- Small gold-looking vent on the waist of a toy robot.
- Here it holds on one stud, 4.84 mm across and 1.7 mm high. Datum: that stud's axis, on the surface it stands on.
- The vent reaches over the next 8 mm grid place, which is empty and unsupported.
- Beside the stud, 8 mm away across the vent's length, stands a round piece of 7.8 mm diameter.
- The same shape must also fit two studs 8 mm apart elsewhere in the range.
- Pushed on and pulled off by hand; no other load.
- Wanted: 60,000 a year.

One stud must be enough to hold it, so every stud place needs its own full grip. The tile is 15.8 x 7.8 mm with 1.5 mm walls. A stud is held by both side walls, the end wall and a 3.2 mm pin in the middle of the hollow. On a single stud only this grip stops the tile from turning, which I accept for an ornament.

The 7.8 mm width leaves 0.2 mm to the round neighbour.

Two grooves, 1.4 mm wide and 0.9 mm deep, run the full length and leave three ribs of about 1.6 mm. The top is 1.8 mm thick, so 0.9 mm stays under the grooves. The whole tile is 3.8 mm high.

ABS is moulded with the parting at the underside, then metallised gold.

The part in FreeCAD (millimetres):

```python
"""Grille tile gold. The origin is the middle of its underside, Z points away from the stud's surface, and the brief's stud stands at X = 4."""

import FreeCAD as App
import Part
from FreeCAD import Vector
from math import radians, tan

PITCH = 8
STUD_HOLE = 4.8
PLATE = 3.2
WALL, SKIN = 1.5, 1.2
DRAFT = 0.6
SLOPE = tan(radians(DRAFT))


def pad(length, width, z0, z1):
    """A block that has its size at z0 and draws in toward z1."""
    x, y, inset = length / 2, width / 2, (z1 - z0) * SLOPE
    # A wedge narrows along Y, so it is turned upright
    wedge = Part.makeWedge(-x, z0, -y, -y + inset, -x + inset,
                           x, z1, y, y - inset, x - inset)
    return wedge.rotated(Vector(0, 0, 0), Vector(1, 0, 0), 90)


def post(diameter, z0, z1):
    """A round boss that has its diameter at z0 and draws in toward z1."""
    radius = diameter / 2
    tip = radius - abs(z1 - z0) * SLOPE
    if z1 < z0:
        return Part.makeCone(tip, radius, z0 - z1, Vector(0, 0, z1))
    return Part.makeCone(radius, tip, z1 - z0, Vector(0, 0, z0))


def block(nx, ny, height, skin=SKIN):
    """Tile: walls and a post grip the studs below."""
    length, width, room = nx * PITCH - 0.2, ny * PITCH - 0.2, height - skin
    body = pad(length, width, 0, height)
    body = body.cut(pad(length - 2 * WALL, width - 2 * WALL, 0, room))
    body = body.fuse(post(PITCH - STUD_HOLE + 2 * room * SLOPE - 0.04, room, 0))
    return body.removeSplitter()


part = block(2, 1, PLATE + 0.6, skin=SKIN + 0.6)
for y in (-1.5, 1.5):
    part = part.cut(Part.makeBox(2 * PITCH, 1.4, 1.8, Vector(-PITCH, y - 0.7, PLATE + 0.6 - 0.9)))

result = part
Part.show(result)
```
